Each rotor of our servo motor is balanced by drilling metal away, and neither the magnets nor the core may be touched. Design a part for the two ends of the rotor that can be drilled instead; we need 60,000 a year.

All sizes are from the rotor's axis. It presses on a knurled shaft seat of 32.08 mm, which has a keyway 5 mm wide with its floor at radius 14.3 mm. It lies flat against the core, 74 mm across, and the ends of the magnets, which reach radius 41 mm. The stator's bore is 83.6 mm.

During assembly, five M3 button-head screws, with 5.7 mm heads, pass right through the rotor on a 63 mm circle. One of them is opposite the keyway. Top speed is 3000 rpm.

A plain steel washer across the magnets' ends would short-circuit part of their flux. Stainless 304 is practically non-magnetic, so the flux stays in the air gap. The part is flat, so one die blanks and pierces it in a stroke.

It is 2.5 mm thick, which leaves depth for shallow drilled dimples. The outside is 81 mm: it covers nearly all of the magnets' ends but stays 0.5 mm inside their crowns, so it is never the part nearest the stator.

The 32 mm bore grips the knurl. A tab 4.95 mm wide runs in the keyway and ends 0.2 mm above its floor, so the ring's holes line up with the core's. Those five holes are 6.2 mm, for the 5.7 mm heads.

Outside them a band 5.9 mm wide runs unbroken round the rim. That is the place to drill, because a gram removed there corrects the most.

The part in CadQuery (millimetres):

```python
"""Balance ring. Drawn without the dimples that are drilled when the rotor is balanced."""

import cadquery as cq

KEY_W = 5
CORE_SEAT_D = 32
CORE_KEY_AT, CORE_KEY_PLAY = 14.3, 0.05  # floor of the groove that clocks the rotor's packs and rings
RETAINER_CIRCLE = 63
RETAINER_SCREWS = 5
DRIVER_HOLE = 6.2
BALANCE_D, BALANCE_T = 81, 2.5
TAB_CORNER = 0.25


def rotor_holes(thickness):
    """What laminations and rings share: the bore with its tab, and the holes for the retainer's screws and their driver, each under the middle of a pole."""
    tab = (
        cq.Workplane("XY")
        .box(KEY_W - CORE_KEY_PLAY, KEY_W, thickness, centered=(True, False, False))
        .edges("|Z")
        .fillet(TAB_CORNER)
        .translate((0, CORE_KEY_AT + 0.2, 0))
    )
    bore = cq.Workplane("XY").circle(CORE_SEAT_D / 2).extrude(thickness).cut(tab)
    screws = (
        cq.Workplane("XY")
        .polarArray(RETAINER_CIRCLE / 2, -90, 360, RETAINER_SCREWS)
        .circle(DRIVER_HOLE / 2)
        .extrude(thickness)
    )
    return bore.union(screws)


ring = cq.Workplane("XY").circle(BALANCE_D / 2).extrude(BALANCE_T).cut(rotor_holes(BALANCE_T))

result = ring
```
